A square steel sleeve slides 1.1 m up a square column, at up to 145 mm/s, with an arm hanging off its side. Bearing pads go between them on all four faces at two levels.

- Column: 80 mm outside, flat for 48 mm on each face. Sleeve: 90 mm inside, 5 mm wall.
- Shims behind each pad, normally 1.2 mm, set 0.3 mm of play.
- Lower pads are held in the sleeve by two 12 mm holes per face, 22 mm apart and 60 mm above its mouth.
- Upper pads are held on the column's head: a notch 34.4 mm wide, 12 mm high and 6 mm deep, centred 6 mm above the tube's end. They bear on the column below it.
- Either tube may have a weld bead down the middle of a face.
- Load: 10 kN on one pad. Rain and dust, no regular greasing.
- 160 a year, one kind for both levels.

The gap is (90 − 80) / 2 = 5 mm. Less 1.2 mm of shim and 0.3 mm of play, 3.5 mm is left for the pad. Acetal slides on steel without grease and isn't bothered by rain, and at this number I mill it from sheet.

The pad is 44 mm wide, inside the column's 48 mm flat, and 70 mm long. A groove 10 mm wide and 1.5 mm deep down its face lets a weld bead pass. What remains is 34 × 70 mm, so 10 kN presses with 4.2 MPa.

The pad's back has no such groove, as a second one would leave only 3.5 − 2 × 1.5 = 0.5 mm of acetal between the two. On a bead 1.5 mm high, pad and shim would need 3.5 + 1.2 + 1.5 = 6.2 mm, 1.2 mm more than the gap, and the sleeve would jam. So I ask the designers of the sleeve and the column to have any bead ground flush where the pads' backs sit, before the pads go in: inside the sleeve for 75 mm up from its mouth, and outside the column for 60 mm down from the tube's end. The pads cover 70 and 54 mm of that.

Two studs on the back hold it. They are 12.08 mm thick for a press fit and 6 mm long; with the shim on, 4.8 mm enters the 5 mm wall and nothing sticks out. They stand 25 mm off the pad's middle. That lets the same pad hang from the notch at the column's head and still bear on the tube below.

CAD program (build123d, mm):

```python
"""Mast pad."""

from build123d import *

PRESS = 0.08
SIDES = (1, -1)
PAD_T = 3.5
PAD_L = 70
STUD_D = 12
STUD_L = 6
MAST_PAD_W, MAST_STUD_PITCH, MAST_STUD_Y, SEAM_GROOVE = 44, 22, 25, (10, 1.5)  # the groove clears the weld bead of the tube it slides on; under the pad's back the bead is ground flush
MAST_STUDS = [(s * MAST_STUD_PITCH / 2, MAST_STUD_Y) for s in SIDES]
UP = (Align.CENTER, Align.CENTER, Align.MIN)


def wear_pad(w, studs):
    """A pad whose studs stand up from its back and are pressed into the tube's wall."""
    with BuildPart() as pad:
        with BuildSketch():
            RectangleRounded(w, PAD_L, 3)
        extrude(amount=-PAD_T)
        with Locations(*studs):
            Cylinder((STUD_D + PRESS) / 2, STUD_L, align=UP)
        chamfer(pad.edges().group_by(Axis.Z)[-1], 0.4)
    return pad.part


with BuildPart() as pad:
    add(wear_pad(MAST_PAD_W, MAST_STUDS))
    with Locations((0, 0, -PAD_T)):
        Box(SEAM_GROOVE[0], PAD_L, SEAM_GROOVE[1], align=UP, mode=Mode.SUBTRACT)

result = pad.part
```
